We need the hub on which the main arm of a lift assist rocks by ±35°. It passes through both side plates of the arm, whose outer faces are 101.6 apart. Their holes will be cut to suit it, up to 80 mm.

Datum is the middle of the arm's width. A hardened race, 35 in diameter and 172.36 long, runs through the hub and is clamped between two bronze washers, 68 in diameter. The hub must turn freely between those washers. Near each end sit a needle bearing, 35 x 45 x 30, and outside it a seal, 35 x 45 x 4. An M6 grease nipple must feed both bearings.

With the load swung sideways, one bearing carries up to 32 kN. Welding heat will reach the hub. The hall is dusty. Forty a year.

A turned S355 sleeve suits this: it welds well, and the hard running surface is the race, not the hub. It starts as heavy tube, 63.5 outside and 38.1 inside.

Each end has a seat 34.5 deep for the 30 mm bearing and the 4 mm seal, which sits 0.5 below the face. The seats are 44.97, a light press fit. The wall round them is 9.3 mm, and 32 kN spreads to 32,000 / (45 x 30) = 24 MPa.

Welding would pull finished seats out of line, so they are milled and honed once the hub is in the arm.

The length is 172.06, which is 0.3 less than the race. That difference is the end play, whatever the clamping force. The 38.1 bore leaves 1.6 mm round the race for grease, so one tapped hole at mid-length feeds both bearings.

The part in FreeCAD (millimetres):

```python
"""Root boss."""

import FreeCAD as App
import Part
from FreeCAD import Vector

T2 = 1.52
LEAD_IN = 0.6  # chamfer at the mouth of a seat
EDGE = 1  # chamfer on turned corners
HOUSED = 0.03

COLUMN = 177.8
NIPPLE_THREAD = 6
BOSS_D, BOSS_BORE, NEEDLE, NEEDLE_SEAL_W = 63.5, 38.1, (35, 45, 30), 4  # NK 35/30 needle bearing and G 35 x 45 x 4 seal
NEEDLE_SEAL_SUNK = 0.5
BOSS_END_PLAY = 0.3
SHIM_T, SHIM_LEAVES = 0.3, 4  # on each side; leaves are added or left out to suit the gap as welded, by up to 1.2 a side


def race_half(gap):
    """Half the length of a race that lies between two thrust washers and their shims in this gap."""
    return gap / 2 - SHIM_LEAVES * SHIM_T - T2


half = race_half(COLUMN) - BOSS_END_PLAY / 2
seat = half - NEEDLE[2] - NEEDLE_SEAL_W - NEEDLE_SEAL_SUNK

outer_r = BOSS_D / 2
bore_r = BOSS_BORE / 2
seat_r = (NEEDLE[1] - HOUSED) / 2

line = [
    (outer_r - EDGE, -half),
    (outer_r, -half + EDGE),
    (outer_r, half - EDGE),
    (outer_r - EDGE, half),
    (seat_r + LEAD_IN, half),
    (seat_r, half - LEAD_IN),
    (seat_r, seat),
    (bore_r + LEAD_IN, seat),
    (bore_r, seat - LEAD_IN),
    (bore_r, -seat + LEAD_IN),
    (bore_r + LEAD_IN, -seat),
    (seat_r, -seat),
    (seat_r, -half + LEAD_IN),
    (seat_r + LEAD_IN, -half),
]
points = [Vector(r, 0, z) for r, z in line]
half_section = Part.Face(Part.makePolygon(points + points[:1]))
boss = half_section.revolve(Vector(0, 0, 0), Vector(0, 0, 1), 360)

# Grease hole, from outside the boss into its bore
grease_hole = Part.makeCylinder(
    NIPPLE_THREAD / 2,
    (BOSS_D - BOSS_BORE) / 2 + 2,
    Vector(outer_r + 1, 0, 0),
    Vector(-1, 0, 0),
)
# reach past the curve of the bore
grease_hole = grease_hole.fuse(
    Part.makeCylinder(NIPPLE_THREAD / 2, outer_r + 1 - bore_r / 2, Vector(bore_r / 2, 0, 0), Vector(1, 0, 0))
).removeSplitter()

result = boss.cut(grease_hole)
Part.show(result)
```
